Please design the long board of a wardrobe cabinet's base. One stands at the front and one at the rear, and I want a single piece for both. Measure from its mid-length, its outer face and the ground.

The cabinet's floor frame rests on it at 95 mm. Three cross boards, 22 thick and 95 high, meet it at 0 and ±551.5; their square ends stop 12 behind the outer face. In each inner corner a block 30 high and 100 long sits against your inner face, wherever that comes. One end butts in line against the next cabinet's board, and that joint is in plain view.

A full cabinet puts about 1,650 N on each board. Floors are wet-mopped and the air runs from 45 to 70% humidity. Our boards are up to 200 wide. We need 400 a year.

Wet mopping rules out plywood, whose edges would drink, so this is solid teak, sawn, routed and oiled. It is 1,125 long, which brings its ends flush with the outer faces of the end cross boards, and 95 high.

At 22 thick it takes housings 10 deep and still has 12 of wood in front of the cross boards' ends. The housings are 22.2 wide for a 22 mm board and run the full height, so the router passes straight through. The two outer ones run off the ends and become rebates.

Load hardly matters: 1,650 N on 22 × 1,125 mm is 0.07 N/mm².

Where two boards butt, a small step between their faces would show. A 2 mm chamfer at the front of each end turns the joint into a deliberate V. Both ends are alike, so the same board, turned round, serves at the rear.

The model, in CadQuery:

```python
"""Plinth board."""

import cadquery as cq

BEVEL = 2
FIT = 0.2
WIDTH = 1150
PLINTH_H = 95
INSET = 25
PLINTH_T = 22
HOUSING = 10
PLINTH_L = WIDTH - INSET
BEARER_X = ((PLINTH_T - PLINTH_L) / 2, (PLINTH_L - PLINTH_T) / 2, 0)

board = (
    cq.Workplane("XY")
    .box(PLINTH_L, PLINTH_T, PLINTH_H, centered=(True, False, False))
    .edges("|Z and <Y")
    .chamfer(BEVEL)
)

grooves = (
    cq.Workplane("XY")
    .pushPoints([(x, PLINTH_T - HOUSING / 2) for x in BEARER_X])
    .rect(PLINTH_T + FIT, HOUSING)
    .extrude(PLINTH_H)
)

result = board.cut(grooves)
```
